We need one board, this year only, as the spine of a seat-back mock-up. It leans 12° against a 730 mm desk on carpet and carries everything else. Keep it under 2.6 kg and 1350 mm tall as it stands.

Datum: front face, near lower corner; sizes are across, then up.
- A 295 mm wide panel covers 10 to 305 across, 514.5 to 729 up.
- Ledge tenon, 100 x 3 mm, 4.5 deep: centre 184, 727.5.
- Two gusset tenons, 6 mm wide, 52 tall, 4.5 deep: centres 105 and 210, 483.
- Two 3 mm wood screws from behind, into a frame: 92 and 245, 322.
- M3 countersunk bolts from the front: 39.5 and 99.1 at both 569.5 and 613.8; 93.5 and 183 at 480. Heads must lie below the face.
- Nine thin leads pass to the back at 152, 355.

Other fittings reach 876 up. The gussets carry a 5 N meal.

The mass limit settles the thickness. A board of 305 x 1220 mm in 9 mm plywood is about 2.2 kg; 12 mm would be 2.9 kg. The 1220 mm is a sheet's width, and leaning it stands 1195 mm high.

I rout it, because the tenons need blind housings. They are 4.7 mm deep, which seats a 4.5 mm tenon with a glue line and leaves 4.3 mm of wood. A round cutter can't make square corners, so each housing is 3.6 mm longer than its tenon, and the 1.6 mm radii fall outside it.

The M3 holes are 3.4 mm with 6.8 mm countersinks in front, so the panel lies flat over the heads. The wood screws are countersunk from behind. Nine leads would go through a smaller hole, but 16 mm lets them be threaded one after another. The outline and that hole get a 1 mm chamfer against splinters and chafing.

The part in FreeCAD (millimetres):

```python
"""Plank."""

import FreeCAD as App
import Part
from FreeCAD import Vector

PLANK_W, PLANK_T, PLANK_EDGE = 305, 9, 1
PLANK_H = 1220  # the width of a plywood sheet
CARD = 3
GLUE_LINE = 0.2
TENON, HOUSING_R = 4.5, 1.6  # ledge and gussets are glued into routed housings, half the plank deep
HOUSING_D = TENON + GLUE_LINE
PANEL_TOP = 729
GUSSET_Y = (105, 210)
GUSSET_T = 6
GUSSET_TENON_Z, GUSSET_TENON_L = 483, 52
LEDGE_Y = 184
LEDGE_TENON_L = 100
LEDGE_Z = PANEL_TOP - CARD
HOUSINGS = [(LEDGE_Y, LEDGE_Z + CARD / 2, LEDGE_TENON_L + 2 * HOUSING_R + 2 * GLUE_LINE, CARD + GLUE_LINE),  # middle, width and height
            *[(y, GUSSET_TENON_Z, GUSSET_T + GLUE_LINE, GUSSET_TENON_L + 2 * HOUSING_R + 2 * GLUE_LINE) for y in GUSSET_Y]]
FRAME_Y = 86
FRAME_W = 165
CHEEK_T = 12
CHEEK_Y = (FRAME_Y, FRAME_Y + FRAME_W - CHEEK_T)
FRAME_SCREW_Z = 322
WOOD_CLEAR = 3.2
WOOD_SINK = 6.2
WIRE_HOLE_AT, WIRE_HOLE_D = (152, 355), 16  # the leads' way to the plank's back
BOARD_Y = 35
BOARD_Z = 565
BOARD_L = 68.6
BOARD_W = 53.3
BOARD_INSET = 4.5
BOARD_HOLES = [(u, v) for u in (BOARD_INSET, BOARD_L - BOARD_INSET) for v in (BOARD_INSET, BOARD_W - BOARD_INSET)]
USB_AT = (50.5, -3)
P_CLIP_ARM = 8
P_CLIP_Z = 480
DC_DROP_Y = 175
P_CLIPS_AT = [(y + P_CLIP_ARM, P_CLIP_Z) for y in (BOARD_Y + USB_AT[0], DC_DROP_Y)]
BOLTS_AT = [*[(BOARD_Y + u, BOARD_Z + v) for u, v in BOARD_HOLES], *P_CLIPS_AT]
M3_CLEAR = 3.4
M3_SINK = 6.8


def countersunk(at, direction, clear, sink):
    """A screw hole through the plank with a 90 degree countersink, from its head inward."""
    cone = Part.makeCone(sink / 2, clear / 2, (sink - clear) / 2, at, direction)
    return cone.fuse(Part.makeCylinder(clear / 2, PLANK_T, at, direction))


def slot(y, z, width, height):
    """A housing with round ends, from the plank's front."""
    r = height / 2
    y0, y1 = y - width / 2 + r, y + width / 2 - r
    a, b = Vector(0, y0, z - r), Vector(0, y1, z - r)
    c, d = Vector(0, y1, z + r), Vector(0, y0, z + r)
    wire = Part.Wire([
        Part.LineSegment(a, b).toShape(),
        Part.Arc(b, Vector(0, y1 + r, z), c).toShape(),
        Part.LineSegment(c, d).toShape(),
        Part.Arc(d, Vector(0, y0 - r, z), a).toShape(),
    ])
    return Part.Face(wire).extrude(Vector(HOUSING_D, 0, 0))


def rounded_housing(y, z, width, height):
    """A housing with rounded corners, from the plank's front."""
    box = Part.makeBox(HOUSING_D, width, height, Vector(0, y - width / 2, z - height / 2))
    return box.makeFillet(HOUSING_R, [e for e in box.Edges if e.BoundBox.XLength > HOUSING_D / 2])


plank = Part.makeBox(PLANK_T, PLANK_W, PLANK_H)
plank = plank.cut(Part.makeCylinder(WIRE_HOLE_D / 2, PLANK_T, Vector(0, *WIRE_HOLE_AT), Vector(1, 0, 0)))
# all edges of the front and back, the wire hole's too
plank = plank.makeChamfer(PLANK_EDGE, [e for e in plank.Edges if e.BoundBox.XLength < 0.01])

cuts = [countersunk(Vector(PLANK_T, y + CHEEK_T / 2, FRAME_SCREW_Z), Vector(-1, 0, 0), WOOD_CLEAR, WOOD_SINK)
        for y in CHEEK_Y]
cuts += [countersunk(Vector(0, y, z), Vector(1, 0, 0), M3_CLEAR, M3_SINK) for y, z in BOLTS_AT]
cuts.append(slot(*HOUSINGS[0]))
cuts += [rounded_housing(*housing) for housing in HOUSINGS[1:]]

result = plank.cut(cuts).removeSplitter()
Part.show(result)
```
